An 18 kg battery in a patrol robot is held down by a metal strap across its top, and something soft has to fill the gap between them so that the pack neither rattles nor gets scuffed. The strap's underside lies 3 mm above the battery and is flat over a width of 36 mm. The battery is 260 mm long under the strap, and the strap's pillars stand 262 mm apart, face to face. On rough ground the pack may lift with its own weight, about 180 N. One goes into each robot, so 60 a year.

A strip of self-adhesive foam sheet does this without any fastener. It is 4 mm thick and goes into a 3 mm gap, so closing the strap squeezes it by a quarter and keeps it pressing on the pack as the parts' heights vary.

At 34 mm wide it stays on the strap's 36 mm flat and off the bends at its edges. At 240 mm long it stops 10 mm short of each end of the battery and 11 mm short of the pillars. Its area is 240 x 34 = 8,160 mm², so 180 N presses on it with only 22 kPa.

The shape is a plain rectangle, laser cut from sheet. It sticks to the strap and comes away with it when the battery is lifted out.

The model, in FreeCAD:

```python
"""Battery pad."""

import FreeCAD as App
import Part
from FreeCAD import Vector

result = Part.makeBox(240, 34, 4, Vector(-120, -17, -4))
Part.show(result)
```
